A toothed-belt stage stands beside the machine's beam under a guard that is open toward the beam. Design the piece that shuts this side, so that no finger reaches the pulleys.

Heights are from the deck, distances across from the beam's centre line. The guard's opening lies in the plane 151 mm across. It is 164 mm high and runs from 194 mm left to 62 mm right of the drive shaft. The shaft, 15 mm thick, passes through 109.5 mm up. A large pulley turns beyond the opening, its near face 155 mm across. The motor's shaft ends there too, 154 mm across, 136 mm left of the drive shaft and 55 mm up. On the other side the beam's flank is 110 mm across, and a carriage runs past with its side 124 mm across, from 97 mm up. The wall goes on before the pulley does. There is no load beyond a push by hand. Sixty a year, in a dusty hall.

The wall has only a narrow lane between pulley and carriage, so it is thin sheet: DC01 of 1.52 mm, laser-cut, folded once and painted. Its outer face lies in the 151 mm plane. That leaves 4 mm to the pulley, 3 mm to the end of the motor's shaft and 25 mm to the passing carriage.

The foot turns toward the beam, because on the other side its screws would be shut inside the guard, under the pulley and belt. It is 26 mm wide, ends 15 mm short of the beam's flank and stays far below the carriage. Two 4.5 mm holes, 14 mm from its ends, take M4 screws into the deck.

Length and height match the opening, 256 and 164 mm. The shaft passes a 19 mm hole, which leaves a ring of 2 mm, too narrow for a finger. A closed hole is possible because the wall slides over the bare shaft before the pulley is fitted.

CAD program (FreeCAD, mm):

```python
"""Guard wall. Shuts the guard toward the beam.
y is the distance across and z the height; x counts from the machine's left end, with the drive shaft at 2690."""

import math
import FreeCAD as App
import Part
from FreeCAD import Vector


def grid(us, vs):
    return [(u, v) for u in us for v in vs]


COVER_T = 1.52
CLEAR = {3: 3.4, 4: 4.5, 5: 5.5, 6: 6.6, 8: 9, 10: 11}
GUIDE = {20: (17.5, 60, 5, 8.5, 44, 77.5, 30, 4.6, 32, 36, 7),
         15: (15, 60, 4, 5.3, 34, 61.4, 28, 4.3, 26, 26, 6),
         12: (8, 25, 3, 4.5, 27, 45.4, 13, 3, 20, 20, 4)}
HTD = {5: (0.57, 1.7), 3: (0.38, 1.2)}  # belt pitch: pitch line above the tips, thickness of the back


def tip_radius(teeth, pitch):
    return teeth * pitch / (2 * math.pi) - HTD[pitch][0]


X_SEAT = 82
X_TABLE_Z = (X_SEAT + GUIDE[20][6], X_SEAT + GUIDE[20][6] + 16)
X_TEETH = 24
X_PULLEY_R = tip_radius(X_TEETH, 5)
X_AXIS_Z = X_TABLE_Z[1] - X_PULLEY_R
X_DRIVE = 2690
GUARD_X, GUARD_Y, GUARD_TOP = (2496, 2752), (151, 193), 164  # the carriage passes 25 from its wall
GUARD_SCREWS = grid((2625, 2738), [GUARD_Y[1] + 13]) + grid((2510, 2738), [GUARD_Y[0] - 16])


def point(y, z):
    return Vector(GUARD_X[0], y, z)


def bend(y, z, radius):
    """Quarter arc about (y, z), from its lowest point to its farthest in +y."""
    r = radius * math.sqrt(0.5)
    return Part.Arc(point(y, z - radius), point(y + r, z - r), point(y + radius, z)).toShape()


back = GUARD_Y[0]
inner = back - COVER_T
radius = COVER_T
bend_y, bend_z = inner - radius, COVER_T + radius

# Section of the bent sheet
section = Part.Wire([
    Part.LineSegment(point(back - 26, 0), point(bend_y, 0)).toShape(),
    bend(bend_y, bend_z, radius + COVER_T),
    Part.LineSegment(point(back, bend_z), point(back, GUARD_TOP)).toShape(),
    Part.LineSegment(point(back, GUARD_TOP), point(inner, GUARD_TOP)).toShape(),
    Part.LineSegment(point(inner, GUARD_TOP), point(inner, bend_z)).toShape(),
    bend(bend_y, bend_z, radius),
    Part.LineSegment(point(bend_y, COVER_T), point(back - 26, COVER_T)).toShape(),
    Part.LineSegment(point(back - 26, COVER_T), point(back - 26, 0)).toShape(),
])
wall = Part.Face(section).extrude(Vector(GUARD_X[1] - GUARD_X[0], 0, 0))

bores = [Part.makeCylinder(19 / 2, COVER_T + 2, Vector(X_DRIVE, inner - 1, X_AXIS_Z), Vector(0, 1, 0))]
for x, y in GUARD_SCREWS[2:]:
    bores.append(Part.makeCylinder(CLEAR[4] / 2, COVER_T + 2, Vector(x, y, -1)))
wall = wall.cut(bores)

result = wall
Part.show(result)
```
